Two of these plates flank the mouth of a telescopic tube, 76 × 96 mm outside, and hold the guides of the tube that slides in it. Heights are from the tube's axis, on the mouth's centre line. A 6900 bearing (22 × 6 mm) sits at −56 and floats 0.75 mm either way, under a 3 mm hexagonal cap, 34 mm across flats, held by three M3 screws on a 14.5 mm radius. A 20 mm guide pad passes through at +21 behind a 38 × 40 × 2 mm cover, and a 5 mm shoulder screw, 8 mm long on one plate and 6 mm on the other, at +47.3. M4 threads lie at ±13 mm along the tube at +62 and −37, and at ±15 mm at +36 and +6. The mouth is 38 mm long. Each bearing carries 330 N. They work outdoors, 300 a year.

All the guides take their position from this plate, so its holes are machined in one setting from 6061-T6 plate. Holes and outline are symmetrical front to back, and the same piece serves both sides.

It is 12 mm thick. The bearing's seat takes 7.5 mm of that, 6 for the ring and 1.5 for its float, and leaves a 4.5 mm lip with a 17.5 mm hole. The plate is 38 mm wide like the mouth and 142 mm tall, and narrows round the bearing cap at its foot.

A 2 mm recess lets the pad's cover lie flush and keeps it from turning. The pad's hole is reamed to 20.1 mm. The shoulder screw's head sits in a 4.2 mm counterbore, so that an 8 mm shoulder reaches just past the inner face and a 6 mm one stops short of it. The heads of the four M4 screws outside the cover are sunk 4 mm. There is also a shallow 26 × 25 mm pocket.

The model, in CadQuery:

```python
"""Middle collar plate, drawn on the tube's -y side. The origin is on the mouth's centre line, 29 mm above the tube's axis."""

import cadquery as cq

CLEAR = {3: 3.4, 4: 4.5, 5: 5.5, 6: 6.6, 8: 9, 9.525: 10, 12: 13.5, 16: 17.5}
COUNTERBORE = {3: 6.5, 4: 7.5, 5: 9.5, 6: 11, 8: 15}
SLIP = 0.1
RUNNING = 0.2
AXIS_Z = -29
GUIDE_PLAY = 0.3
MIDDLE, INNER = (76, 96, 3, 4), (56, 78, 2.5, 2.5)  # width, height, top and bottom wall, side wall
PLATE_T = 12
MIDDLE_MOUTH = dict(tube=MIDDLE, slides=INNER, length=38, top=38, roller=34, low=-66)
TOP_ROLLER_D = 16
AXLE_PIN_D = 5
AXLE_SET_L = 8
ROLLER_FLOAT = 0.75  # of each load roller bearing, either way in its seat, for the extrusion's width
ROLLER_CAP_AF, ROLLER_CAP_R = 34, 14.5
SIDE_PAD_D = 20
SIDE_PAD_Z = -8
COVER_H = 40
COVER_T = 2
COVER_SCREW = 15
ROLLER_SEAT, ROLLER_WIDTH = 22, 6
AXLE_SEAT = PLATE_T - AXLE_SET_L + RUNNING


def top_of(tube):
    return AXIS_Z + tube[1] / 2


def low_of(tube):
    return AXIS_Z - tube[1] / 2


def roller_z(mouth):
    return low_of(mouth["slides"]) - mouth["roller"] / 2


def top_roller_z(mouth):
    return top_of(mouth["slides"]) + TOP_ROLLER_D / 2 + GUIDE_PLAY


def bar_low(mouth):
    return top_of(mouth["slides"]) + TOP_ROLLER_D + 2


def pairs(points):
    return [(s * x, z) for x, z in points for s in (-1, 1)]


def collar_plate(mouth):
    inside, half, axis = mouth["tube"][0] / 2, mouth["length"] / 2, roller_z(mouth)
    out, low = inside + PLATE_T, axis - ROLLER_CAP_AF / 2 - 2
    shoulder = low + half / 2 + 1
    bar, edge = (bar_low(mouth) + mouth["top"]) / 2, half - 6

    # The plate, drawn on its outer face
    plate = (
        cq.Workplane("XZ", origin=(0, -out, 0))
        .polyline([
            (half, mouth["top"]), (-half, mouth["top"]), (-half, shoulder),
            (-half / 2 + 1, low), (half / 2 - 1, low), (half, shoulder),
        ])
        .close()
        .extrude(-PLATE_T)
    )
    plate = plate.edges("|Y and >Z").fillet(3)
    plate = plate.edges("|Y").filter(lambda e: e.Center().z < shoulder + 0.1).fillet(8)

    # Load roller seat and its cap screws
    plate = plate.pushPoints([(0, axis)]).hole(ROLLER_SEAT, ROLLER_WIDTH + 2 * ROLLER_FLOAT)
    plate = plate.faces("<Y").edges(cq.selectors.RadiusNthSelector(-1)).chamfer(0.3)
    plate = (
        plate.pushPoints([(0, axis)]).hole(ROLLER_SEAT - 4.5)
        .pushPoints([(0, axis)]).polarArray(ROLLER_CAP_R, 90, 360, 3).hole(3)
        if False else
        plate.pushPoints([(0, axis)]).hole(ROLLER_SEAT - 4.5)
    ) if False else plate.pushPoints([(0, axis)]).hole(ROLLER_SEAT - 4.5)
    cap_x, cap_z = ROLLER_CAP_R * 3**0.5 / 2, axis - ROLLER_CAP_R / 2
    plate = plate.pushPoints([(0, axis + ROLLER_CAP_R), *pairs([(cap_x, cap_z)])]).hole(3)

    # Cover recess, side pad and cover screws
    plate = (
        plate.pushPoints([(0, SIDE_PAD_Z)]).rect(2 * half, COVER_H + 0.4).cutBlind(-COVER_T)
        .pushPoints([(0, SIDE_PAD_Z)]).hole(SIDE_PAD_D + SLIP)
        .pushPoints(pairs([(COVER_SCREW, SIDE_PAD_Z + s * COVER_SCREW) for s in (-1, 1)])).hole(CLEAR[4])
    )

    # Bar and low screws, top roller axle
    plate = (
        plate.pushPoints(pairs([(edge, bar), (edge, mouth["low"])])).cboreHole(CLEAR[4], COUNTERBORE[4], 4)
        .pushPoints([(0, top_roller_z(mouth))]).cboreHole(AXLE_PIN_D + SLIP, COUNTERBORE[AXLE_PIN_D], AXLE_SEAT)
    )

    pocket = (
        cq.Workplane("XZ", origin=(0, -out, 0))
        .center(0, (-58 - 33) / 2)
        .rect(26, 25)
        .extrude(-3)
        .edges("|Y")
        .fillet(4)
    )
    return plate.cut(pocket)


result = collar_plate(MIDDLE_MOUTH)
```
